Needed: the front seat of a crawler's recoil spring, 200 a year. It sits on the grease cylinder that tightens the track, carries that cylinder in the frame, and slides back 40 mm with it in a blow.

All sizes run from the common axis. The cylinder's barrel is 80 mm thick with one flat, 36 mm out, toward the frame's outer wall. In front of the seat its head widens to 108 mm and pushes with 98 to 139 kN. Behind the seat stands the spring, 164 mm outside, of 40 mm wire.

The frame's walls are 115 mm to each side. On each wall an upper and a lower rail, 35 mm wide, leave a slot 92 mm high, centred on the axis, with 7 mm fillet welds in its corners. The roof is 86 mm above. The cylinder's grease valve must keep facing the outer wall. Mud gets in.

One flat plate can do all three jobs, so it is laser cut from 25 mm S355 and needs no machining.

A disc of 160 mm takes the spring and clears the roof by 6 mm. Two ears, 90 mm high, reach out to 113.5 mm and slide in the slots with 1 mm above and below. Their corners have 10 mm bevels, which pass the welds with nearly 4 mm to spare.

The hole copies the barrel with 0.5 mm of play all round, flat included. Since the ears cannot turn between the rails, the flat keeps the valve pointing at the outer wall. No key or screw is needed, and the spring's own force holds the plate against the head.

The head bears on a ring between 81 and 108 mm, about 4,000 mm², so 139 kN gives 35 MPa. The spring pushes on a 124 mm mean circle, close to that ring, which keeps the bending small.

The model, in FreeCAD:

```python
"""Spring flange. The spring's front seat. Its ears slide between the rails and carry the cylinder, whose flat they keep toward the frame's outer wall, at +X."""

import FreeCAD as App
import Part
from FreeCAD import Vector

IDLER_Z = 304
FRAME_W = 250
FRAME_T = 10
FRAME_TOP = 400
WALL_IN = FRAME_W / 2 - FRAME_T
RAIL_H = 40
RAIL_GAP = 2 * (FRAME_TOP - FRAME_T - RAIL_H - IDLER_Z)
BEAD_ROOM = 10  # off the corners of all that slides between the rails, for their welds
BLOCK_H = RAIL_GAP - 2
BLOCK_OUT = WALL_IN - 1.5
BARREL_D = 80
BARREL_FLAT = 36
FLANGE_T, FLANGE_PLAY = 25, 0.5
SEAT_RIM_D = 160

x, y = BLOCK_OUT, BLOCK_H / 2
outline = Part.makePolygon([
    Vector(x, -y + BEAD_ROOM, 0),
    Vector(x, y - BEAD_ROOM, 0),
    Vector(x - BEAD_ROOM, y, 0),
    Vector(-x + BEAD_ROOM, y, 0),
    Vector(-x, y - BEAD_ROOM, 0),
    Vector(-x, -y + BEAD_ROOM, 0),
    Vector(-x + BEAD_ROOM, -y, 0),
    Vector(x - BEAD_ROOM, -y, 0),
    Vector(x, -y + BEAD_ROOM, 0),
])
ears = Part.Face(outline).extrude(Vector(0, 0, FLANGE_T))
flange = ears.fuse(Part.makeCylinder(SEAT_RIM_D / 2, FLANGE_T)).removeSplitter()

bore = Part.makeCylinder(BARREL_D / 2 + FLANGE_PLAY, FLANGE_T)
bore = bore.cut(Part.makeBox(BARREL_D, BARREL_D, FLANGE_T, Vector(BARREL_FLAT + FLANGE_PLAY, -BARREL_D / 2, 0)))
flange = flange.cut(bore)

result = flange
Part.show(result)
```
